Two terminal blocks inside a robot's elbow need a carrier, so that no lead is tied to the removable cover.

Measure from the midpoint between two M4 threads in the housing's lugs, on the lugs' rear face. The threads lie at x = ±48 and are reached from the rear. The housing's floor is 33 mm below. The carrier comes in through a rear opening that spans x = ±61 and runs from 33 mm below to 52 mm above the datum. Forward of the lugs' face, 90 mm are free below the lugs.

The power block is 84 x 44 mm (106 mm over its ears), with M4 screws 96 mm apart. The encoder block is 50 x 20 mm, with M4 screws 62 mm apart. Both take plugs from above. A plug is pushed down with 50 N, up to 65 mm forward of the lugs' face. An M5 earth point is needed. The room is dry; 300 a year.

Both blocks need a flat floor with a fixing that a hexagon key reaches from the rear, so one bend is enough: a floor of 112 x 72 mm and an upright along its rear edge. The width holds the power block's 106 mm. The depth holds both blocks one behind the other, 44 + 20 mm, with 3 mm between them. The encoder block's rear edge lies where the bend begins, 3 mm in front of the upright. With 4 mm between the blocks it would stand 1 mm over the bend, whose inner radius of 3 mm would lift it by 0.2 mm. The floor hangs 6 mm above the housing's.

The upright is 17 mm high. At its ends two ears, 16 mm wide, rise to 35 mm and take the M4 screws. Cutting the middle low leaves room for leads and plugs.

A push of 50 N at 65 mm bends the ears with about 50 x 66.5 = 3,300 N mm. Two sections of 16 x 3 mm have 48 mm³, so the stress is 69 MPa. A plug at one end can nearly double it, which still stays under the 140 MPa that DC01 bears at least.

The 3 mm sheet also takes the M4 and M5 threads directly. The tray is laser cut, bent, tapped in a jig and zinc plated, which keeps the earth point conductive.

The model, in FreeCAD:

```python
"""Terminal tray. The origin is on the floor's underside, and the brief's datum lies at (0, 36, 27); +y is the rear and +z is up."""

import math
import FreeCAD as App
import Part
from FreeCAD import Vector

CLEARANCE = {3: 3.4, 4: 4.5, 5: 5.5, 6: 6.6, 8: 9, 10: 11, 12: 13.5, 16: 18}

BOND = 5
TRAY_SIZE, TRAY_SHEET, TRAY_BEND, TRAY_LIP, TRAY_EAR, TRAY_CORNER = (112, 72), 3, 3, 17, (16, 35), 4
TRAY_SCREWS = tuple((side * (TRAY_SIZE[0] - TRAY_EAR[0]) / 2, TRAY_EAR[1] - TRAY_EAR[0] / 2) for side in (1, -1))
POWER_TERMINALS, SIGNAL_TERMINALS = (84, 44, (0, -12)), (50, 20, (-14, 23))  # length, width and place on the tray: 400 V and encoders lie apart, and clear of the bend
TERMINAL_THREADS = tuple((x + side * (length / 2 + 6), y) for length, _, (x, y) in (POWER_TERMINALS, SIGNAL_TERMINALS) for side in (1, -1))
TRAY_EARTH = (48, 22)

(width, length), (ear, height) = TRAY_SIZE, TRAY_EAR
front, wall, rear = -length / 2, length / 2, length / 2 + TRAY_SHEET
outer = TRAY_BEND + TRAY_SHEET
bend_y, bend_z = wall - TRAY_BEND, outer  # the bend's axis


def point(y, z):
    return Vector(-width / 2, y, z)


def bend(radius):
    """A quarter circle from the floor up to the wall."""
    middle = radius * math.sqrt(0.5)
    return Part.Arc(point(bend_y, bend_z - radius),
                    point(bend_y + middle, bend_z - middle),
                    point(bend_y + radius, bend_z)).toShape()


profile = Part.Wire([
    Part.LineSegment(point(front, 0), point(bend_y, 0)).toShape(),
    bend(outer),
    Part.LineSegment(point(rear, bend_z), point(rear, height)).toShape(),
    Part.LineSegment(point(rear, height), point(wall, height)).toShape(),
    Part.LineSegment(point(wall, height), point(wall, bend_z)).toShape(),
    bend(TRAY_BEND),
    Part.LineSegment(point(bend_y, TRAY_SHEET), point(front, TRAY_SHEET)).toShape(),
    Part.LineSegment(point(front, TRAY_SHEET), point(front, 0)).toShape(),
])
tray = Part.Face(profile).extrude(Vector(width, 0, 0))

# The opening between the ears
opening = Part.makeBox(width - 2 * ear, length, 2 * height - TRAY_LIP, Vector(ear - width / 2, 0, TRAY_LIP))
opening = opening.makeFillet(TRAY_CORNER, [e for e in opening.Edges if e.BoundBox.YLength > length / 2])

holes = [Part.makeCylinder(CLEARANCE[4] / 2, TRAY_SHEET, Vector(x, wall, z), Vector(0, 1, 0)) for x, z in TRAY_SCREWS]
holes += [Part.makeCylinder(4 / 2, TRAY_SHEET, Vector(x, y, 0)) for x, y in TERMINAL_THREADS]
holes.append(Part.makeCylinder(BOND / 2, TRAY_SHEET, Vector(*TRAY_EARTH, 0)))

result = tray.cut([opening] + holes).removeSplitter()
Part.show(result)
```
